- Props the front of a folding seat's armrest and swings forward as the seat folds.
- Datum: the swivel axis at its foot, seat open; y forward, z up.
- The foot stands in a plastic socket with a 19.2 mm round bore, leaning 3 degrees rearward. The bore's floor is 27 mm below the datum and its mouth 9 mm above. An M5 bolt crosses at the datum, and a 4.2 mm tapping screw 20 mm below it.
- The upper end pivots on a 4.8 mm rivet at y = -40.3, z = 151, between two lugs 20.2 mm apart.
- The armrest's underside comes within 17 mm of that rivet's centre, and the post turns beneath it.
- Load: 500 N at the armrest's tip gives about 750 N along the line between the pivots.
- Outdoors; keep it light. 120,000 a year.

The socket points 3 degrees rearward, but the upper pivot lies about 15 degrees back, so a straight post won't meet both. I bend a 19 mm aluminium tube by 20 degrees, 64 mm above the swivel, at a 38 mm radius. That keeps the bend well above the socket's mouth.

The bend stands 12.7 mm off the line of force: 750 x 12.7 = 9,500 N mm. With a 1.5 mm wall this gives 28 MPa, plus 9 MPa of compression, so the thin wall is ample for 6061-T6.

The foot reaches the socket's floor, 27 mm below the swivel, and the load goes down through the tube's end. The tube runs 12 mm past the upper rivet. Its corners then swing at 15.3 mm and clear the armrest. Holes are 5.3 mm for the bolt, 5.1 mm for the rivet, and 3.4 mm for the screw to cut its own thread. The tube is powder coated.

The model, in FreeCAD:

```python
"""Arm post. The origin is on the swivel axis. z runs up along the foot, so it leans 3 degrees rearward of the brief's z."""

import math

import FreeCAD as App
import Part
from FreeCAD import Vector

TUBE, BEND_R = 19, 38
TUBE_WALL = 1.5
TUBE_R = TUBE / 2
RAIL_Z = 88
RIVET_HOLE = 5.1
BOLT_HOLE = 5.3
HINGE_Z = 113
LEAN = 10
ARM_PIVOT = 157
ARM_TILT = 2.5
LUG_Y = 220
LUG_Z = -19
SWIVEL_Y = 232
POST_LEAN = 3
POST_KNEE = 64
POST_FOOT = 27
POST_TIP = 12
LOCK_SCREW = 20
LOCK_PILOT = 3.4
X = Vector(1, 0, 0)
Z = Vector(0, 0, 1)
BACK = App.Placement(Vector(0, 0, HINGE_Z), App.Rotation(X, LEAN))
ARM = App.Placement(BACK.multVec(Vector(0, 0, ARM_PIVOT)), App.Rotation(X, -ARM_TILT))
POST = App.Placement(Vector(0, SWIVEL_Y, RAIL_Z), App.Rotation(X, POST_LEAN))
LUG_AT = ARM.multVec(Vector(0, LUG_Y, LUG_Z))
POST_EYE = POST.inverse().multVec(LUG_AT)

knee = Z * POST_KNEE
upper = (POST_EYE - knee).normalize()
tip = POST_EYE + upper * POST_TIP
bend = upper.getAngle(Z)
setback = BEND_R * math.tan(bend / 2)
bend_start = knee - Z * setback
bend_mid = bend_start + Vector(
    0, -BEND_R * (1 - math.cos(bend / 2)), BEND_R * math.sin(bend / 2)
)
bend_end = knee + upper * setback

foot = Vector(0, 0, -POST_FOOT)
centre = Part.Wire([
    Part.LineSegment(foot, bend_start).toShape(),
    Part.Arc(bend_start, bend_mid, bend_end).toShape(),
    Part.LineSegment(bend_end, tip).toShape(),
])

# (y, z) and diameter of each hole right across the tube
POST_HOLES = [
    ((0, 0), BOLT_HOLE),
    ((0, -LOCK_SCREW), LOCK_PILOT),
    ((POST_EYE.y, POST_EYE.z), RIVET_HOLE),
]

outer, bore = [
    centre.makePipeShell([Part.Wire([Part.makeCircle(r, foot)])], True, False)
    for r in (TUBE_R, TUBE_R - TUBE_WALL)
]
result = outer.cut(bore)

reach = TUBE_R + 0.5
for (y, z), d in POST_HOLES:
    result = result.cut(Part.makeCylinder(d / 2, 2 * reach, Vector(-reach, y, z), X))

Part.show(result)
```
